A capsule's diaphragm is 9 micron film and needs a guard in front that sound can pass. Datum is the film's flat plane, forward positive.

The film's stiff ring lies in a round recess in the capsule's holder, 27 mm across, whose rim is at +1.7 mm and 29 mm across outside. The part must also keep that ring pressed down while the glue sets. Inside 24.8 mm diameter the film moves and must stay free; its dome rises to 2.45 mm. A foam disc, 26.4 mm across and 2 mm thick, is to be glued on the front and should be protected at its edge. The capsule has to pass through a 30 mm hole. Fingers may press on it when the grille is off. We need 20,000 a year.

One moulded ABS piece can press the ring, guard the film and hold the foam.

A spigot fits the 27 mm recess and bears on the ring between 24.8 and 27 mm diameter, just outside the moving film. Its shoulder stays 0.1 mm above the holder's rim, so the spigot meets the ring first and really does press it.

The plate starts at 3.2 mm, which clears the dome by 0.75 mm, and is 1.2 mm thick. It has 19 holes of 3 mm: one in the middle, six on a 5 mm radius and twelve on 9.5 mm. They open 134 mm², over a quarter of the film's area, and the webs between them are 1.5 mm or more, enough to mould and to take a finger.

A rim 2 mm high surrounds the foam disc flush with its face. The outside is 29 mm, like the holder. The mould parts at the shoulder, and its core carries the pins for the holes.

The part in CadQuery (millimetres):

```python
"""Cover. Its spigot presses the diaphragm's ring into the holder's recess.

Z points forward; the film's flat plane, the brief's datum, is at z = 17 (RIM_AT).
"""

import cadquery as cq

CUP_AT = 10
CUP_FLOOR = 2.5
MAGNET_T = 2.5
POLE_T = 1.5
RIM_AT = 17
FILM_T = 0.009
SURROUND_R = 12.4
HOLDER_R = 14.5
RECESS_BORE_R = 13.5
RECESS_DEPTH = 2.2
COVER_ROOM, COVER_T, SPONGE_R, SPONGE_T = 3.2, 1.2, 13.2, 2
MAGNET_AT = CUP_AT + CUP_FLOOR
CUP_TOP = MAGNET_AT + MAGNET_T + POLE_T
PLATE_AT = RIM_AT + COVER_ROOM
HOLDER_TOP = CUP_TOP + RECESS_DEPTH

rim, shoulder, top = RIM_AT + FILM_T, HOLDER_TOP + 0.1, PLATE_AT + COVER_T
cover = (
    cq.Workplane("XZ")
    .polyline([
        (0, PLATE_AT),
        (SURROUND_R, PLATE_AT),
        (SURROUND_R + 0.05, rim),
        (RECESS_BORE_R - 0.05, rim),
        (RECESS_BORE_R, shoulder),
        (HOLDER_R, shoulder),
        (HOLDER_R - 0.1, top + SPONGE_T),
        (SPONGE_R + 0.1, top + SPONGE_T),
        (SPONGE_R + 0.05, top),
        (0, top),
    ])
    .close()
    .revolve(360, (0, 0, 0), (0, 1, 0))
    .copyWorkplane(cq.Workplane("XY", origin=(0, 0, top)))
    .pushPoints([(0, 0)])
    .hole(2 * 1.5)
)
for radius, count in ((5, 6), (9.5, 12)):
    cover = cover.polarArray(radius, 0, 360, count).hole(2 * 1.5)

result = cover
```
